- Job: join a force sensor to the mounting block on a robot's tool flange. A hand grip sits on the sensor.
- Datum: the block's front face and its axis; angles count from one of its four bolts.
- Block: 63 mm across. Four M6 bolts on a 50 mm circle, 90° apart, come through it and hold it to the robot. Their heads must end up under the sensor. Two 4 mm dowels stand on the same circle at 150° and 210°. A bar 30 mm wide, which carries the welding torch, lies flush in a slot across the front face; the bolts at 90° and 270° pass through the bar and clamp it too.
- Sensor: 84 mm across, with a flat back. Four M4 screws on a 64 mm circle, at 45° to the bolts, reach 8 mm out of its back. It has dowel holes that match the block's, and a mark on its rim at 60°.
- Load: the sensor's limits, 200 N and 10 N·m.
- The outside must not stand out past the sensor.
- 500 a year.

The sensor's screws sit on a 64 mm circle, but the block is only 63 mm across, so they would miss it. A wider plate between the two gives them metal to bite.

It is turned from 6061, 76 mm across, which leaves 4 mm outside the M4 holes and stays inside the sensor's rim. At 10 mm thick it takes the M4 screws' full 8 mm. The worst of them carries 200/4 + 4 × 10/(4 × 0.064) = 206 N, or 23 MPa.

The M6 heads sink into counterbores 8 mm deep and end 2 mm under the sensor. Only 2 mm of plate is left below them, but it lies flat on the block and on the torch's bar, and is merely squeezed.

Two reamed 4 mm holes let the dowels pass through the plate, so one pair lines up block, plate and sensor. A small notch in the rim at 60° matches the sensor's mark, and a 20 mm hole lightens the middle.

The model, in build123d:

```python
"""Sensor plate."""

from typing import NamedTuple
from build123d import *

ISO_PCD = 50
PLATE_DOWEL = (4, 20)
SENSOR_PLATE = (76, 10)
SENSOR_PCD = 64
SENSOR_MARK = 60
PITCH = {2: 0.4, 2.5: 0.45, 3: 0.5, 4: 0.7, 5: 0.8, 6: 1, 8: 1.25}
CLEAR = {2: 2.4, 2.5: 2.9, 3: 3.4, 4: 4.5, 5: 5.5, 6: 6.6, 8: 9}
CAP_HEAD = {2: 3.8, 2.5: 4.5, 3: 5.5, 4: 7, 5: 8.5, 6: 10}
SUNK = 0.3
DOWN = (Align.CENTER, Align.CENTER, Align.MAX)


def outline(*corners, plane=Plane.XZ):
    """A face through corners (u, v); a third number chamfers that corner."""
    points = []
    for before, corner, after in zip(corners[-1:] + corners[:-1], corners, corners[1:] + corners[:1]):
        at = Vector(*corner[:2])
        points += [at + (Vector(*to[:2]) - at).normalized() * corner[2] for to in (before, after)] if len(corner) > 2 else [at]
    return plane * Face(Wire.make_polygon(points))


def annulus(bore, d, z0, z1, edge=0):
    """The half section of a plain ring."""
    corners = [(bore / 2, z0), (d / 2, z0), (d / 2, z1), (bore / 2, z1)]
    return outline(*[(*c, edge) if edge and c[0] else c for c in corners])


def axial(pcd, z, count, start=0, down=False):
    """Places on a bolt circle, with z out of the face."""
    return [Rot(0, 0, start + 360 * k / count) * Pos(pcd / 2, 0, z) * Rot(180 * down, 0, 0) for k in range(count)]


def radial(r, z, angles):
    """Places round a barrel, with z pointing outward."""
    return [Rot(0, 0, a) * Pos(r, 0, z) * Rot(0, 90, 0) for a in angles]


class Holes(NamedTuple):
    """A pattern of like holes. Each goes down the z of its place."""

    places: list
    d: float
    depth: float
    tap: float = 0  # pitch
    blind: bool = False
    ream: bool = False
    cbore: tuple = (0, 0)  # diameter, depth
    csink: float = 0

    def seats(self):
        """Where the screws of this pattern bear."""
        return [p * Pos(0, 0, -SUNK if self.csink else -self.cbore[1]) for p in self.places]


def tapped(places, size, depth, blind=True):
    return Holes(places, size, depth, tap=PITCH[size], blind=blind)


def cleared(places, size, depth, sunk=0):
    return Holes(places, CLEAR[size], depth, cbore=(CAP_HEAD[size] + 0.5, sunk) if sunk else (0, 0))


def reamed(places, d, depth, blind=True):
    return Holes(places, d, depth, blind=blind, ream=True)


def drill(*patterns):
    """Cuts hole patterns from the part that is being built."""
    for h in patterns:
        with Locations(*h.places):
            Cylinder(h.d / 2, h.depth, align=DOWN, mode=Mode.SUBTRACT)
            if h.tap and h.blind:
                Cylinder((h.d - h.tap) / 2, h.depth + 2 * h.tap, align=DOWN, mode=Mode.SUBTRACT)
            if h.cbore[0]:
                Cylinder(h.cbore[0] / 2, h.cbore[1], align=DOWN, mode=Mode.SUBTRACT)
            if h.csink:
                with Locations((0, 0, 0.5)):
                    Cone(h.d / 4, h.csink / 2 + 0.5, h.csink / 2 + 0.5 - h.d / 4, align=DOWN, mode=Mode.SUBTRACT)


def plate_pins(z, down=False):
    """Two dowels run from the block through the sensor plate into the sensor."""
    return [p for angle in (150, 210) for p in axial(ISO_PCD, z, 1, angle, down)]


def sensor_plate_holes():
    t = SENSOR_PLATE[1]
    return [cleared(axial(ISO_PCD, t, 4), 6, t, sunk=8), tapped(axial(SENSOR_PCD, t, 4, 45), 4, t, blind=False), reamed(plate_pins(t), PLATE_DOWEL[0], t, blind=False)]


def sensor_plate_notch():
    return Holes(radial(SENSOR_PLATE[0] / 2, SENSOR_PLATE[1] / 2, [SENSOR_MARK]), 6, 3, blind=True)


with BuildPart() as plate:
    revolve(annulus(20, SENSOR_PLATE[0], 0, SENSOR_PLATE[1], 1), Axis.Z)
    drill(*sensor_plate_holes(), sensor_plate_notch())

result = plate.part
```
